- A 120 kg test actuator is often laid on the floor. This part supports its front end, keeps it from rolling and holds its pipework clear.
- Datum: the flat face of the front cap, 130 mm wide and 65 mm from the actuator's axis.
- The cap offers two M10 threads, 15 mm deep and 60 mm apart.
- An 8 mm drain tube runs lengthwise over the middle of that face, its centre 8.5 mm above it. Its end fittings, 63 mm ahead of the threads and 363 mm behind them, stand 23 mm high.
- The other support is the swivel foot, pivoted on the axis 810 mm behind. Its sole lies 77 mm from the pivot, and it swings at most 86° from square. The sole should lie flat on the floor.
- Take the whole weight on one corner as the worst case.
- Number a year: 60.

The swivel foot sets the height. At 70 mm the rest's underside is 135 mm from the axis, so the actuator slopes and bears on the rest's rear edge, 796 mm from the pivot. The slope is (135 − 77) / 796, or 4.2°. The foot then swings 85.8°, just inside its 86°. A rest 67 mm high would ask for slightly more than 86°. The drain fittings stay at least 20 mm off the floor.

It is a 28 mm thick T, milled from S355 plate: a 106 mm web and a foot 162 mm wide and 9 mm thick, wider than the cap, so that the actuator does not roll. With all the weight on one tip, 21.5 mm out from the fillet, the foot sees 1,177 x 21.5 / 378 = 67 MPa, averaged over the 28 mm.

A slot, 14 mm wide and 18 mm deep, lets the drain tube through with 3 mm to spare on each side. The two M10 x 70 screws sit in 12 mm counterbores, so their heads never touch the floor.

The part in CadQuery (millimetres):

```python
"""Rest."""

import cadquery as cq

REST_T = 28
REST_H = 70
REST_WEB = 106
REST_FOOT = 162
REST_FOOT_T = 9
REST_FILLET = 6.5
REST_SCREW_X, REST_NOTCH_W, REST_NOTCH_H = 30, 14, 18
M10_HEAD = (18, 12)  # flat floor

foot = (
    cq.Workplane("XY", origin=(0, REST_H - REST_FOOT_T / 2, 0))
    .box(REST_FOOT, REST_FOOT_T, REST_T)
    .edges("|Z and <Y")
    .chamfer(2)
)

notch = (
    cq.Workplane("XY")
    .slot2D(2 * REST_NOTCH_H, REST_NOTCH_W, 90)
    .extrude(REST_T, both=True)
)

rest = (
    cq.Workplane("XY", origin=(0, REST_H / 2, 0))
    .box(REST_WEB, REST_H, REST_T)
    .union(foot)
    .edges("|Z")
    .edges(
        cq.selectors.BoxSelector(
            (-REST_WEB / 2 - 1, REST_H - REST_FOOT_T - 1, -REST_T),
            (REST_WEB / 2 + 1, REST_H - REST_FOOT_T + 1, REST_T),
        )
    )
    .fillet(REST_FILLET)
    .cut(notch)
)

# screws
rest = (
    rest.copyWorkplane(cq.Workplane("ZX", origin=(0, REST_H, 0)))
    .pushPoints([(0, s * REST_SCREW_X) for s in (-1, 1)])
    .cboreHole(11, *M10_HEAD, depth=REST_H + 1)
)

result = rest
```
